Each retailer of our small black quadcopter wants its own colour on top, so please design a coloured cover, 300,000 a year. Datum: mid-craft on the ground, z up, nose toward −y. It lies on a dome of 96 mm radius whose top is at z = 25, and is glued down by hand without a jig. The dome has four 1.6 mm through holes at (±11, ±7.2). Two raised pads stay uncovered: the lamp's, 9.6 mm wide with a round end about (0, −4.3), which runs forward and widens from y = −10 to 15.8 mm at y = −13.9; and the power key's, of 5.7 mm radius about (0, 12.7). The dome is usable over 30 × 26 mm. Folded propeller blades pass over it at z = 26.2.

The blades leave 1.2 mm above the dome at its highest point, so the panel is 1.0 mm thick and follows the same sphere. ABS suits it: it takes colour and glues well to a plastic body. It is injection moulded, with no side action.

The outline is 26 × 25.4 mm, inside the usable dome. The front notch is 12.4 mm wide and leaves 1.4 mm beside the lamp's pad; the rear one, of 6.9 mm radius, leaves 1.2 mm round the key. The front tips are rounded to 3.3 mm, since the lamp's pad widens there and a square corner would run into it.

Four 1.4 mm pegs drop into the holes with 0.1 mm of room a side, so the panel finds its place while the glue sets. The top edge is rounded to 0.6 mm.

The part in build123d (millimetres):

```python
"""Top panel."""

import functools
from build123d import *

HEIGHT = 30
LEAD_IN = 0.3
CROWN_Z = 25
CROWN_R = 96
LAMP_Y = -4.3
KEY_Y = 12.7
PANEL_W, PANEL_L, PANEL_T, PANEL_EDGE = 26, 25.4, 1, 0.6
PANEL_NOTCH_R, PANEL_REAR_R, PANEL_TIP_R, PANEL_HEEL_R = 6.2, 6.9, 3.3, 2.8
PEG_X, PEG_Y, PEG_D, PEG_END_Z = 11, 7.2, 1.4, 22.6
ON_BASE = (Align.CENTER, Align.CENTER, Align.MIN)


def level(z):
    return Plane.XY.offset(z)


def top_edges(shape):
    return max(shape.faces(), key=lambda face: face.center().Z).edges()


@functools.cache
def crown(rise):
    """All that lies under the body's spherical top, raised by rise."""
    with BuildPart() as ball:
        with Locations((0, 0, CROWN_Z - CROWN_R)):
            Sphere(CROWN_R + rise, rotation=(90, 0, -90))
    return ball.part


def panel_plan(z):
    with BuildSketch(level(z)) as plan:
        Rectangle(PANEL_W, PANEL_L)
        with Locations((0, LAMP_Y - PANEL_L / 2)):
            SlotCenterToCenter(PANEL_L, 2 * PANEL_NOTCH_R, rotation=90, mode=Mode.SUBTRACT)
        with Locations((0, KEY_Y)):
            Circle(PANEL_REAR_R, mode=Mode.SUBTRACT)
        fillet(plan.vertices().group_by(Axis.Y)[0], PANEL_TIP_R)
        fillet(plan.vertices().group_by(Axis.Y)[-1], PANEL_HEEL_R)
    return plan.sketch


with BuildPart() as panel:
    extrude(panel_plan(PEG_END_Z - 1), amount=HEIGHT - PEG_END_Z)
    add(crown(PANEL_T), mode=Mode.INTERSECT)
    fillet(top_edges(panel), PANEL_EDGE)
    with BuildPart(mode=Mode.SUBTRACT) as underside:
        add(crown(0))
        with Locations(level(PEG_END_Z)), GridLocations(2 * PEG_X, 2 * PEG_Y, 2, 2):
            Cylinder(PEG_D / 2, 5, align=ON_BASE, mode=Mode.SUBTRACT)
    chamfer(panel.edges().group_by(Axis.Z)[0], LEAD_IN)

result = panel.part
```
